A magnetic catch holds a sheet-metal service door shut, and it needs something on the door to pull on. Design that piece.

The door is a shallow tray, 15 mm deep overall, of 1.2 mm painted steel. Take the inner face of its free-edge flange and the plane of the flange's tip as datums. The catch's poles lie in the tip plane. They cover the first 26.8 mm inward from the flange and are 48 mm high. The door's skin is 13.8 mm in front of that plane.

The catch pulls with 40 N, and the door is opened several times a week by hand. The air is damp. We need 20 a year.

The piece must be magnetic, so 304 stainless steel or aluminium is out. I use 2 mm DC01, powder-coated like the door; the coat adds a thin gap at the magnet, and the holding force should be tried with it on.

It is a small angle, laser-cut and folded once. The 28 mm leg lies in the plane of the flange's tip and reaches 1.2 mm past the poles' 26.8 mm. The fold has an outside radius of 4 mm and curves away from the magnet there, so the flat meets only 22.8 mm of that width, 15% less; the trial of the holding force has to cover this loss too. At 50 mm long it also covers their 48 mm height with a millimetre to spare at each end.

The 12 mm leg lies against the inside of the flange, where it can be stitch-welded. It stops 1.8 mm short of the door's skin, so it stays clear of the tray's bend. With 40 N on it, the 2 mm sheet is strong enough without a rib.

The part in CadQuery (millimetres):

```python
"""Strike plate."""

import cadquery as cq

JAMB_T = 2

# Section of a sheet folded to an L with its heel at the origin, outside sizes
piece = (
    cq.Workplane("YZ")
    .polyline([(28, 0), (0, 0), (0, 12), (JAMB_T, 12), (JAMB_T, JAMB_T), (28, JAMB_T)])
    .close()
    .extrude(25, both=True)
    .edges(cq.selectors.NearestToPointSelector((0, 0, 0)))
    .fillet(2 * JAMB_T)
    .edges(cq.selectors.NearestToPointSelector((0, JAMB_T, JAMB_T)))
    .fillet(JAMB_T)
)

result = piece
```
